A gear pinion hangs from the underside of a robot's elbow casting, and its bearing must be held there. Datum: the pinion's axis and the casting's flat underside; depths go down from it.

- Bearing: 52 mm outside, 20.6 wide. It sits 12 mm up in the casting, so it stands 8.6 mm out. Its outer ring must be clamped tight, whatever the tolerances.
- Casting: four M6 threads on a 68 mm circle.
- A gear wheel, 83 mm across, turns below, its face at depth 13. Its 32 mm hub passes up to the bearing.
- A motor's shaft turns beside the piece, 54 mm from the pinion's axis. Its end washer is 22 mm across and lies between depth 10 and 13.5.
- A gear case with an 86 mm bore comes up round the piece and has to be centred on the pinion by it.

The teeth push the pinion up or down with up to 6 kN. The space is filled with grease. Yearly need: 150.

There are 13 mm between casting and wheel, and this ring has to clamp, centre and stay clear inside them. It is turned from 6061-T6 tube, 11.8 mm thick, and ends at depth 12, so the wheel runs 1 mm below it. The bearing's seat and the outer rim are cut in one chucking, because the gear case takes its centre from that rim: 85.96 mm in the 86 bore.

The seat is 52 mm and ends in a lip 3 mm wide and 3.4 thick. Each M6 screw's share of the 6 kN is 1.5 kN. Tightened to 5 N m, with thread locker, it pulls with about 4.2 kN, so the ring stays clamped. The pull of all four, 17 kN, goes through the lip as well: with the 6 kN on top it sees at most 41 MPa in shear and about 110 in bending, and 6061-T6 yields at about 275. The rim stops 0.2 mm short of the casting, so the screws press on the bearing's ring and not on the casting.

Screw heads would touch the wheel, so they are sunk 6.5 mm and lie 0.5 mm below the face. The 46 mm opening leaves 7 mm round the hub.

A plain rim would not clear the motor's end washer: it reaches out 42.98 mm and the washer comes in to 43, so 0.02 mm is left and they rub. The rim is therefore turned down to 84 mm from depth 9 to the lower face. That leaves 1 mm to the washer. A 0.4 mm chamfer at the step leads the gear case on, and between it and the one at the top 8 mm of full rim are left to centre the case.

The part in build123d (millimetres):

```python
"""Pinion cap. Clamps the pinion bearing's outer ring in the elbow, and centres the gear case."""

import math
from types import SimpleNamespace as Sizes
from build123d import *

CLEAR = {3: 3.4, 4: 4.5, 5: 5.5, 6: 6.6, 8: 9, 10: 11, 12: 13.5, 16: 18}
SINK = {3: 6.5, 4: 8, 5: 10, 6: 11, 8: 14, 10: 17.5, 12: 20, 16: 26}
CLAMP_GAP = 0.2  # between two pieces that clamp a bearing's ring, so that their screws bear on the ring


def ring(d, n, start=0, about=(0, 0)):
    """n places on a circle of diameter d."""
    return [polar(d / 2, start + k * 360 / n, about) for k in range(n)]


def polar(r, angle, about=(0, 0)):
    return about[0] + r * math.cos(math.radians(angle)), about[1] + r * math.sin(math.radians(angle))


PINION_BEARING = (25, 52, 20.6)
PINION_SEAT = 12
PINION_BEARING_X = PINION_SEAT - PINION_BEARING[2]
PINION_CAP_D, PINION_CAP_T, PINION_CAP_SCREWS = 86, 12, ring(68, 4)
PINION_CAP_RELIEF = (84, 9)  # diameter of the rim's lower end, and the depth where it begins: it clears the motor's end washer
WAYS = {"x": Vector(1, 0, 0), "y": Vector(0, 1, 0), "z": Vector(0, 0, 1)}
CUT = Mode.SUBTRACT
HOLES = []  # the hole table of the pieces built so far


def plane(axis, at):
    return Plane(WAYS[axis] * at, WAYS["y" if axis == "x" else "x"], WAYS[axis] * (-1 if axis == "y" else 1))


def discs(places, d):
    return [Pos(*place) * Face(Wire.make_circle(d / 2)) for place in places]


def prism(axis, sketch, start, stop, mode=Mode.ADD):
    """Extrudes one outline or several from start to stop."""
    faces = [plane(axis, start) * face for face in (sketch if isinstance(sketch, list) else [sketch])]
    extrude(faces, abs(stop - start), dir=WAYS[axis] * math.copysign(1, stop - start), mode=mode)


def list_holes(kind, axis, places, d, start, stop, through=False):
    along = WAYS[axis] * math.copysign(1, stop - start)
    HOLES.extend(Sizes(kind=kind, d=d, at=plane(axis, start).from_local_coords(at), along=along, depth=abs(stop - start), through=through) for at in places)


def drill(axis, places, d, start, stop, kind="drill", through=False):
    prism(axis, discs(places, d), start, stop, CUT)
    list_holes(kind, axis, places, d, start, stop, through)


def counterbore(axis, places, m, start, seat, stop):
    drill(axis, places, SINK[m], start, seat)
    drill(axis, places, CLEAR[m], seat, stop)


def spin(profile, axis="z", at=(0, 0), mode=Mode.ADD):
    """Revolves the corners (r, along) or (r, along, chamfer)."""
    points = []
    for k, (r, h, *size) in enumerate(profile):
        here = Vector(r, h)
        points += [here + (Vector(*profile[n % len(profile)][:2]) - here).normalized() * size[0] for n in (k - 1, k + 1)] if size else [here]
    origin, out = plane(axis, 0).from_local_coords(at), plane(axis, 0).x_dir
    revolve(Face(Wire.make_polygon([origin + out * p.X + WAYS[axis] * p.Y for p in points])), Axis(origin, WAYS[axis]), mode=mode)


r, seat, (relief, step) = (PINION_CAP_D - 0.04) / 2, PINION_BEARING[1] / 2, PINION_CAP_RELIEF
with BuildPart() as cap:
    spin([(seat - 3, -PINION_CAP_T), (relief / 2, -PINION_CAP_T, 0.8), (relief / 2, -step), (r, -step, 0.4), (r, -CLAMP_GAP, 0.4), (seat, -CLAMP_GAP, 0.4), (seat, PINION_BEARING_X), (seat - 3, PINION_BEARING_X)])
    counterbore("z", PINION_CAP_SCREWS, 6, -PINION_CAP_T, 6.5 - PINION_CAP_T, -CLAMP_GAP)

result = cap.part
```
